Two ultrasonic transducers look out of the robot's waist, and they need a guard that also frames them as one feature. Use heights from the floor, x forward from the seam plane and y from the middle.

The transducers are 14 mm across, at y = ±42 and height 336, and their faces lie at x = 54.5. The waist there is an upright, rounded skin, 65 mm deep in the middle and 74 mm to each side. At y = ±42 its surface lies at about x = 55.9, and at y = ±49, by a transducer's outer edge, at about x = 51.4. It has two 2.1 mm locating holes at y = 0, heights 320 and 352.

The lower shell's edge falls forward by 11° from 327 at the seam, and the chest's edge rises by 7° from 357. Stay between them.

Knocks from toys and knees are likely. Keep the sound's way clear. 2,000 a year.

A closed ring guards both transducers without covering them. It is a long oval, 128 mm wide and 35 mm high, with a lip about 3 mm thick, and it fits between the edges of the lower shell and the chest.

The lip stands 8 mm proud of the waist, so a flat object meets it well before a transducer. The middle of a transducer's face lies 1.4 mm under the skin, but its outer edge stands 3 mm out of it, since the waist curves away. The lip still reaches about 6.5 mm further forward there. Above and below each transducer 7 to 8 mm stay free, which leaves the beam room to spread.

The back follows the waist's curve with a gap of 0.1 mm for adhesive. Two 2 mm pegs fit the holes and set the ring's place while that cures. White ABS bonds well and takes knocks. The ring is moulded along x, and its inner and outer walls lean about 1° so that it leaves the mould.

The model, in build123d:

```python
"""Waist visor."""

import math
from bisect import bisect
from functools import cache
from itertools import accumulate
from build123d import *

SEAM = 0.25  # half the shadow gap between two shells
DRAFT = 2  # usual lean of a shell's skin at its seam
BAND_REAR = [(318, 74, 62, 2.9), (338, 74, 62, 2.8), (352, 74, 58, 2.8), (372, 70, 54.5, 2.9), (394, 66, 53, 2.9)]
BAND_FRONT = [(304, 74, 65, 2.3), (352, 74, 65, 2.3), (372, 70, 63, 2.4), (394, 66, 60, 2.6)]
VISOR_Z = 336
VISOR_HALF = 64
VISOR_HIGH = 35
VISOR_PROUD = 8


def tan(degrees):
    return math.tan(math.radians(degrees))


def row_at(rows, x):
    """The row at x, on curves that pass through the given rows and never overshoot them."""
    steps = [b[0] - a[0] for a, b in zip(rows, rows[1:])]
    rates = [[(v - u) / h for u, v in zip(a, b)] for a, b, h in zip(rows, rows[1:], steps)]
    slopes = [rates[0], *([2 * p * q / (p + q) if p * q > 0 else 0 for p, q in zip(a, b)] for a, b in zip(rates, rates[1:])), rates[-1]]
    k = min(max(bisect([r[0] for r in rows], x) - 1, 0), len(steps) - 1)
    t, h = (x - rows[k][0]) / steps[k], steps[k]
    return [(1 + 2 * t) * (1 - t) ** 2 * a + t * (1 - t) ** 2 * h * p + t * t * (3 - 2 * t) * b + t * t * (t - 1) * h * q for a, b, p, q in zip(rows[k], rows[k + 1], slopes[k], slopes[k + 1])]


def even(rows, count):
    """Rows at even steps along the skin."""
    fine = [row_at(rows, rows[0][0] + (rows[-1][0] - rows[0][0]) * k / 200) for k in range(201)]
    run = [0, *accumulate(math.hypot(b[0] - a[0], max(abs(v - u) for u, v in zip(a[1:4], b[1:4]))) for a, b in zip(fine, fine[1:]))]
    return [row_at(rows, row_at([(s, r[0]) for s, r in zip(run, fine)], run[-1] * k / (count - 1))[1]) for k in range(count)]


def quarter(half, high, full, lean=0.0, steps=8):
    """Points at even steps on a quarter outline from (half, 0) to (0, high). Its flank leans in by lean."""
    turns = [(1 - math.cos(k * math.pi / 120)) * math.pi / 4 for k in range(121)]
    rise = [math.sin(t) ** (2 / full) for t in turns]
    fine = [((half - min(lean * abs(high), half / 2) * r * (1 - r ** 4 / 5)) * max(math.cos(t), 0) ** (2 / full), high * r) for t, r in zip(turns, rise)]
    run = [0, *accumulate(math.dist(a, b) for a, b in zip(fine, fine[1:]))]
    spots = [(bisect(run, s := run[-1] * k / steps) - 1, s) for k in range(1, steps)]
    return [fine[0], *(tuple(a + (b - a) * (s - run[i]) / (run[i + 1] - run[i]) for a, b in zip(fine[i], fine[i + 1])) for i, s in spots), (0, high)]


def skin(net, wall, level, ring=False):
    """A smooth solid through rows of points, less a wall. The rows are arches closed by a line, or rings; level is the axis that they are stacked along."""
    count, wires = len(net[0]), []
    middle = sum(net[len(net) // 2], Vector()) / count
    slope = lambda line, k: line[1] * 4 - line[0] * 3 - line[2] if k == 0 else line[-1] * 3 - line[-2] * 4 + line[-3] if k == len(line) - 1 else line[k + 1] - line[k - 1]
    normal = lambda i, j: slope([row[j] for row in net], i).cross(net[i][(j + 1) % count] - net[i][j - 1] if ring else slope(net[i], j)).normalized()
    inward = wall * math.copysign(1, normal(len(net) // 2, count // 2).dot(middle - net[len(net) // 2][count // 2]))
    for i, row in enumerate(net):
        points = [p + normal(i, j) * inward for j, p in enumerate(row)]
        mean = sum(p.dot(level) for p in points) / count
        if i in (0, len(net) - 1):
            points = [p + level * (mean - p.dot(level)) for p in points]
        if ring:
            ends, half = [(points[k + 1] - points[k - 1]) / 2 for k in (0, count // 2)], list(range(count // 2 + 1))
            wires.append(Wire([Edge.make_spline(points[:count // 2 + 1], ends, parameters=half, scale=False),
                               Edge.make_spline(points[count // 2:] + points[:1], ends[::-1], parameters=half, scale=False)]))
        else:
            wires.append(Wire([Edge.make_spline(points, parameters=list(range(count))), Edge.make_line(points[-1], points[0])]))
    return Solid.make_loft(wires)


def block(x0, x1, y0, y1, z0, z1):
    return Solid.make_box(x1 - x0, y1 - y0, z1 - z0, Plane((x0, y0, z0)))


def half_body(rows, wall=0.0, count=14, lean=DRAFT):
    """The part of an upright body that lies ahead of the seam."""
    net = []
    for z, half, deep, full in even(rows, count):
        arch = quarter(half, deep + 1.5, full, tan(lean))
        net.append([Vector(x - 1.5, y, z) for y, x in arch] + [Vector(x - 1.5, -y, z) for y, x in arch[-2::-1]])
    return skin(net, wall, Vector(0, 0, 1)) & block(SEAM, 400, -400, 400, -100, 900)


def cone(start, way, long, d0, d1=None):
    """A pin or hole of diameter d0 at start and d1 at its end."""
    plane = Plane(Vector(start), z_dir=Vector(way))
    return Solid.make_cylinder(d0 / 2, long, plane) if d1 in (None, d0) else Solid.make_cone(d0 / 2, d1 / 2, long, plane)


def across(x):
    """A sketch plane for (y, z) that extrudes toward +x."""
    return Plane((x, 0, 0), x_dir=Y, z_dir=X)


X = Vector(1, 0, 0)
Y = Vector(0, 1, 0)


@cache
def band_skin(end, wall=0.0):
    return half_body(BAND_FRONT if end == "front" else BAND_REAR, wall, 10)


def shell(outside, room, spigots=(), beyond=None):
    with BuildPart() as part:
        add(outside)
        add(room, mode=Mode.SUBTRACT)
        if beyond:
            add(beyond, mode=Mode.SUBTRACT)
        if spigots:
            add(list(spigots))
    return part.part


VISOR_PEGS = [VISOR_Z + way * (VISOR_HIGH - 3) / 2 for way in (1, -1)]


def stadium(x0, x1, grow0, grow1):
    """The visor's outline from x0 to x1, grown by so much at each end."""
    return Solid.make_loft([(across(x) * Pos(0, VISOR_Z) * SlotOverall(2 * (VISOR_HALF + grow), VISOR_HIGH + 2 * grow)).wire() for x, grow in ((x0, grow0), (x1, grow1))])


def waist_visor_form():
    """Its front, its back, and the pegs that stand in the band."""
    outer, inner = stadium(28, 80, 0.8, -0.2), stadium(28, 80, -3.6, -2.6)
    with BuildPart() as rim:
        add(outer)
        add(inner, mode=Mode.SUBTRACT)
        add(band_skin("front", -VISOR_PROUD), mode=Mode.INTERSECT)
    return rim.part, band_skin("front", -0.1), [cone((BAND_FRONT[0][2] - 2.4, 0, z), X, 3.5, 2) for z in VISOR_PEGS]


result = shell(*waist_visor_form())
```
